Cover for the encoder at the rear of a servo motor, exposed to coolant (IP65) at about 100 °C. It also carries the feedback connector. Distances from the face it seats on, to the rear.

- Seat: 81.96 mm spigot, 7 mm long, with an O-ring.
- Threads round the seat: four M5, 14.5 mm deep, on a 100 mm circle, on the diagonals.
- Inside: encoder 60 mm across, reaching 45 mm with its plug; 10 mm more for loops of lead.
- Connector on top: 26 mm square flange, M2.5 screws on a 19.8 mm square, body just under 20 mm across and 7 mm deep behind the flange.
- It may end no more than 64 mm from the seat, heads of its screws included.
- A fitter must get it off after years in service.

2,000 a year.

A closed cup with bosses and a connector pad suits pressure die casting in A380, and the volume pays for the die. Draft is 0.7 to 1° outside and 1.3° inside.

The cap is 60 mm long with a 4 mm end wall, so 56 mm is clear inside for the encoder and its leads. The rim is 90 mm across and bored to 82 mm for the spigot and O-ring, which leaves 4 mm of wall.

Four bosses run 57 mm along the outside. M5 x 70 screws pass through them and reach 13 mm into the threads. They stay outside the seal, so their holes cannot leak inward.

The connector's pad is milled flat, with its centre 34 mm from the rim. Its M2.5 holes are drilled only 6 mm deep and stay blind. Two notches in the rim, 8 mm wide and 2 mm deep, take a screwdriver when the O-ring sticks.

The model, in FreeCAD:

```python
"""Encoder cap. Its rim lies on z = 0 and z points to the rear; y points up on the motor, toward the connector."""

import FreeCAD as App
import Part
from FreeCAD import Vector
from math import radians, sqrt, tan

FRAME = 192
STOCK = 0.5
TAP_DRILL = {2.5: 2.05, 3: 2.5, 4: 3.3, 5: 4.2, 6: 5.0, 8: 6.8, 10: 8.5}
CLEARANCE = {2.5: 2.9, 3: 3.4, 4: 4.5, 5: 5.5, 6: 6.6}
DRILL_POINT = 118
CAP_PCD = 100
CAP_R, CAP_L, CAP_WALL, CAP_DRAFT = 45, 60, 4, 1
CAP_BOSS_D, CAP_BOSS_L, CAP_WEB = 10.5, 57, 6.5
CAP_BORE, CAP_BORE_L = 82, 7.5
PRY_W, PRY_DEPTH, PRY_H = 8, 2, 2  # two notches in the rim for a screwdriver
PAD_W, PAD_H, FEEDBACK_TAP = 28, 46.5, (2.5, 4.8, 6)  # seat of the feedback receptacle, with blind holes
FEEDBACK_AT = 34
FEEDBACK_HOLE = 20
FEEDBACK_PITCH = 19.8

X, Y, Z = Vector(1, 0, 0), Vector(0, 1, 0), Vector(0, 0, 1)


def section(points):
    """Half section of a round piece from (radius, z) corners."""
    corners = [Vector(r, 0, z) for r, z in points]
    return Part.Face(Part.makePolygon(corners + corners[:1]))


def point_length(d):
    return d / 2 / tan(radians(DRILL_POINT / 2))


def tapped(thread, threaded, depth):
    """The room of a blind tapped hole, from z = 0 down."""
    r = TAP_DRILL[thread] / 2
    profile = section([(0, 0), (thread / 2, 0), (thread / 2, -threaded), (r, -threaded), (r, -depth),
                       (0, -depth - point_length(2 * r))])
    return profile.revolve(Vector(0, 0, 0), Z, 360)


def drafted_round(radius, length, angle, rounding):
    """A round piece from z = 0 up that narrows by the draft angle, with a rounded far end."""
    cone = Part.makeCone(radius, radius - length * tan(radians(angle)), length)
    return cone.makeFillet(rounding, [e for e in cone.Edges if e.CenterOfMass.z > length - 0.01])


def rounded_rectangle(width, height, radius, z):
    x, y = width / 2 - radius, height / 2 - radius
    centres = [(x, y), (-x, y), (-x, -y), (x, -y)]
    arcs = [Part.makeCircle(radius, Vector(cx, cy, z), Z, 90 * i, 90 * i + 90) for i, (cx, cy) in enumerate(centres)]
    edges = []
    for i, arc in enumerate(arcs):
        following = arcs[(i + 1) % 4]
        edges += [arc, Part.makeLine(arc.valueAt(arc.LastParameter), following.valueAt(following.FirstParameter))]
    return Part.Wire(edges)


def drafted_block(width, height, radius, length, angle):
    """A block with rounded corners from z = 0 up that narrows by the draft angle."""
    inset = length * tan(radians(angle))
    return Part.makeLoft([rounded_rectangle(width, height, radius, 0),
                          rounded_rectangle(width - 2 * inset, height - 2 * inset, radius - inset, length)], True, True)


def boss_outline(z):
    """Outline of a screw boss and its web at height z; the draft rounds the corners between them."""
    inset = (z + STOCK) * tan(radians(0.7))
    r, w = CAP_BOSS_D / 2, CAP_WEB / 2
    x = -sqrt(r ** 2 - w ** 2)
    end = -8 + inset
    side = w - inset
    k = (r - inset) / r
    # middle of the small arc around the corner (x, w)
    toward = Vector(-x / r, -w / r - 1, 0).normalize()
    mx, my = x + inset * toward.x, w + inset * toward.y
    return Part.Wire([
        Part.makeLine(Vector(end, side, z), Vector(end, -side, z)),
        Part.makeLine(Vector(end, -side, z), Vector(x, -side, z)),
        Part.Arc(Vector(x, -side, z), Vector(mx, -my, z), Vector(k * x, -k * w, z)).toShape(),
        Part.Arc(Vector(k * x, -k * w, z), Vector(r - inset, 0, z), Vector(k * x, k * w, z)).toShape(),
        Part.Arc(Vector(k * x, k * w, z), Vector(mx, my, z), Vector(x, side, z)).toShape(),
        Part.makeLine(Vector(x, side, z), Vector(end, side, z)),
    ])


def around(shape, radius, count, start=0):
    """Copies of a shape, evenly spaced on a circle, with their x axes outward."""
    shape = shape.translated(Vector(radius, 0, 0))
    return [shape.rotated(Vector(0, 0, 0), Z, start + i * 360 / count) for i in range(count)]


CAP_BORE_PROFILE = [(CAP_BORE / 2 + 0.6, 0), (CAP_BORE / 2, 1.5), (CAP_BORE / 2, CAP_BORE_L)]
FEEDBACK_SPOTS = [(x * FEEDBACK_PITCH / 2, FEEDBACK_AT + z * FEEDBACK_PITCH / 2) for x in (1, -1) for z in (1, -1)]


def cap_corings():
    """Tapered leads for the screw holes, and the notches for prying the cap off."""
    pin = Part.makeCone(2.6, 2, 17, Vector(0, 0, -STOCK))
    notch = drafted_block(2 * PRY_DEPTH, PRY_W, 1, PRY_H + STOCK, 6).translated(Vector(0, 0, -STOCK))
    return around(pin, CAP_PCD / 2, 4, 45) + around(notch, CAP_R, 2)


def cap_casting():
    mouth = Vector(0, 0, -STOCK)
    body = drafted_round(CAP_R, CAP_L + STOCK, CAP_DRAFT, 2.5).translated(mouth)
    # the bosses start within the stock that is turned off the rim
    boss = Part.makeLoft([boss_outline(-STOCK / 2), boss_outline(CAP_BOSS_L)], True, True)
    pad = drafted_block(PAD_W + 1.5, 16, 2, CAP_BOSS_L + STOCK, 0.7).translated(Vector(0, PAD_H + 1 - 8, -STOCK))
    body = body.multiFuse(around(boss, CAP_PCD / 2, 4, 45) + [pad]).removeSplitter()
    pocket = drafted_round(CAP_BORE / 2 - 0.4, CAP_L - CAP_WALL + STOCK, 1.3, 2).translated(mouth)
    body = body.cut(pocket)
    for coring in cap_corings():
        body = body.cut(coring)
    return body


cap = cap_casting()
turning = section([(0, -1), (FRAME, -1), (FRAME, 0), *CAP_BORE_PROFILE, (0, CAP_BORE_L)])
cap = cap.cut(turning.revolve(Vector(0, 0, 0), Z, 360))
cap = cap.cut(Part.makeBox(PAD_W + 4, 3, CAP_L + 1, Vector(-(PAD_W + 4) / 2, PAD_H, -1)))
screw_hole = Part.makeCylinder(CLEARANCE[5] / 2, CAP_BOSS_L + 2, Vector(0, 0, -1))
for hole in around(screw_hole, CAP_PCD / 2, 4, 45):
    cap = cap.cut(hole)
cap = cap.cut(Part.makeCylinder(FEEDBACK_HOLE / 2, 12 + 1, Vector(0, PAD_H + 1, FEEDBACK_AT), -Y))
for x, z in FEEDBACK_SPOTS:
    hole = tapped(*FEEDBACK_TAP)
    hole.Placement = App.Placement(Vector(x, PAD_H, z), App.Rotation(X, -90))
    cap = cap.cut(hole)

result = cap.removeSplitter()
Part.show(result)
```
